The tube houses the disc springs of a prosthetic ankle. Measure along its axis from the ankle.

- Foot base: an M14 × 1 thread from 20 to 26, then a flat shoulder seat with an R1 corner in a 20.3 mm saddle. The foot blade's surface lies 11 below the tube's axis as far as 30, then falls away to 14 below it at 105. There a step bends the blade up by 2, and the proof load by 3.8.
- Inside: a column 18 across of shims and discs, starting at 28 and 63.7 long, then a piston and a rubber ring up to 98.5.
- Rod: 8 mm, guided by a bronze bush, 10 outside and 4 long. Its neck narrows towards the tube at 22° and is 10.6 across at 20.
- A bonded cap closes the front end, with a plug 4 long.

The rod pulls the piston backwards with up to 2,400 N, two million times. The cap takes only the returning piston. The tube is in view, and gets wet. Length may reach 110. We build 100 a year.

The discs press on the tube's floor, and the floor's shoulder presses on the base: 2,400 N on about 100 mm² is 24 MPa. The long barrel only guides the discs, so its wall can be thin. An 18.25 mm bore in 20 mm bar leaves 0.875 mm, and 1 mm to the blade below at the base. At the front the gap is 4 mm, of which the proof load takes 3.8 and leaves 0.2.

I turn it from drawn 7075 bar, whose outside is already to size and is only polished, not turned. The bore is turned first, then the threaded nose. Polish alone doesn't meet the wet: bare 7075 pits, the more so beside steel discs and a bronze bush. So once it is turned and polished, the tube is clear-anodised all over, 10 µm thick, and sealed; the bush and the cap are bonded in only then. The film raises each surface by some 5 µm. That closes the bore and the seats by 0.01 mm, which their play allows, and adds 0.02 mm to the thread's pitch diameter, within the 0.026 mm that a 6g thread leaves free.

The nose takes the bush in a 10 mm seat against a lip with an 8.6 mm hole. Its mouth opens to 11.3 at 22°, so that the rod's neck doesn't touch. The shoulder's edge is chamfered by 1 mm to clear the base's R1 corner. At the front, 18.4 mm over the last 5 mm takes the cap's plug. A fine groove round the outside is 0.15 deep.

The part in CadQuery (millimetres):

```python
"""Spring tube, of polished 7075, clear-anodised 10 µm thick all over and sealed. Sizes are those before anodising."""

import math
import cadquery as cq

LEAD = 0.3  # lead-in chamfer
LUG_BACK = 20
SADDLE_CORNER = 1
TUBE_D = 20
TUBE_BACK = 26
TUBE_END = 102.5
TUBE_RING_U = 100
TUBE_RING_W = 0.5
TUBE_RING_DEPTH = 0.15
TUBE_BORE, TUBE_FLOOR, PLUG_D, NOSE_D, NOSE_PITCH, NOSE_RELIEF = 18.25, 28, 18.4, 14, 1, 1.5
BUSH_D = 10
BUSH_U = 23.4
BUSH_LEN = 4
FLOOR_HOLE_D = 8.6
NOSE_MOUTH_D = 11.3
PLUG_LEN = 4
NECK_ANGLE = 22


def thread_root(d, pitch):
    """Diameter of the relief behind an outside thread."""
    return d - 1.4 * pitch


r, inner, seat, nose, hole, step = TUBE_D / 2, TUBE_BORE / 2, PLUG_D / 2, NOSE_D / 2, BUSH_D / 2, TUBE_END - PLUG_LEN - 1
root, mouth = thread_root(NOSE_D, NOSE_PITCH) / 2, LUG_BACK + (NOSE_MOUTH_D - BUSH_D) / 2 / math.tan(math.radians(NECK_ANGLE))

tube = (
    cq.Workplane("XY")
    .polyline([
        (mouth, hole),
        (LUG_BACK, NOSE_MOUTH_D / 2),
        (LUG_BACK, nose - 0.6),
        (LUG_BACK + 0.6, nose),
        (TUBE_BACK - NOSE_RELIEF, nose),
        (TUBE_BACK - NOSE_RELIEF, root),
        (TUBE_BACK, root),
        (TUBE_BACK, r - SADDLE_CORNER),
        (TUBE_BACK + SADDLE_CORNER, r),
        (TUBE_END, r),
        (TUBE_END, seat + LEAD),
        (TUBE_END - LEAD, seat),
        (step, seat),
        (step, inner),
        (TUBE_FLOOR, inner),
        (TUBE_FLOOR, FLOOR_HOLE_D / 2),
        (BUSH_U + BUSH_LEN, FLOOR_HOLE_D / 2),
        (BUSH_U + BUSH_LEN, hole),
    ])
    .close()
    .revolve(360, (0, 0, 0), (1, 0, 0))
)
ring = (
    cq.Workplane("YZ")
    .workplane(offset=TUBE_RING_U)
    .circle(r)
    .circle(r - TUBE_RING_DEPTH)
    .extrude(-TUBE_RING_W)
)

result = tube.cut(ring)
```
